A drawout breaker hangs on telescopic rails. This roller lets the inner rail run out along a slot in the outer one. Distances are measured outward from the inner rail's face.

- It turns on a fixed pin with a shoulder 9.9 mm across and 6.4 mm long, closed by a head 22 mm across.
- The outer rail begins at 2.2 mm and is 4 mm thick. Its slot is 18.2 mm high.
- The two rails must not rub on each other.
- With the breaker drawn right out, one roller carries up to 0.7 kN radially. It moves at hand speed, 155 mm each way.
- Indoor use, greased once for life.
- 12,000 are needed a year.

The roller has two jobs: to roll in the slot and to hold the rails apart. One turned piece does both.

The tread is 18 mm across in the 18.2 mm slot, so it touches only one edge at a time and rolls instead of scrubbing. A flange 24 mm across and 2 mm thick fills the 2.2 mm gap between the rails. It is wider than the slot, so it can't slip through. The overall length of 6.2 mm leaves 0.2 mm of end play under the pin's head, and the 10 mm bore leaves 0.1 mm on the shoulder.

The load lies on the thin edge of a sheet: 0.7 kN over some 3.7 mm is about 190 N/mm. So the roller is 16MnCr5, turned, drilled and parted off the bar, then case hardened, and its bore is ground. Both ends have a 0.3 mm chamfer.

CAD program (FreeCAD, mm):

```python
"""Slide roller."""

import FreeCAD as App
import Part
from FreeCAD import Vector

PLAY = 0.2  # the roller's end play, and the outer rail's gap to the flange and to the pin's head
SLIP = 0.1  # by which the pin's shoulder is smaller than the roller's bore
EDGE = 0.3  # chamfer on the ends of turned pieces
RAIL_T = 4
OUTER_X = 134.5
INNER_X = OUTER_X - PLAY - 2 - RAIL_T
RAIL_PIN_D = 10
RAIL_PIN = (8, RAIL_PIN_D - SLIP, OUTER_X + PLAY - INNER_X, 22, 2)
SLIDE_ROLLER_D, SLIDE_FLANGE = 18, (24, 2)


def turned(steps, start=0, bore=0, edge=EDGE):
    """A round piece along z from start: steps are (diameter, where it ends). Both ends are chamfered."""
    points = []
    begin = start
    for d, end in steps:
        points += [(d / 2, begin), (d / 2, end)]
        begin = end
    (r0, z0), (r1, z1) = points[0], points[-1]
    if edge:
        points = [(r0 - edge, z0), (r0, z0 + edge), *points[1:-1], (r1, z1 - edge), (r1 - edge, z1)]
    points = [(bore / 2, z0), *points, (bore / 2, z1), (bore / 2, z0)]
    profile = Part.Face(Part.makePolygon([Vector(r, 0, z) for r, z in points]))
    return profile.revolve(Vector(0, 0, 0), Vector(0, 0, 1), 360)


def make_slide_roller():
    """Runs in the outer rail's slot; its flange keeps the two rails apart."""
    return turned([SLIDE_FLANGE, (SLIDE_ROLLER_D, RAIL_PIN[2] - PLAY)], bore=RAIL_PIN_D)


result = make_slide_roller()
Part.show(result)
```
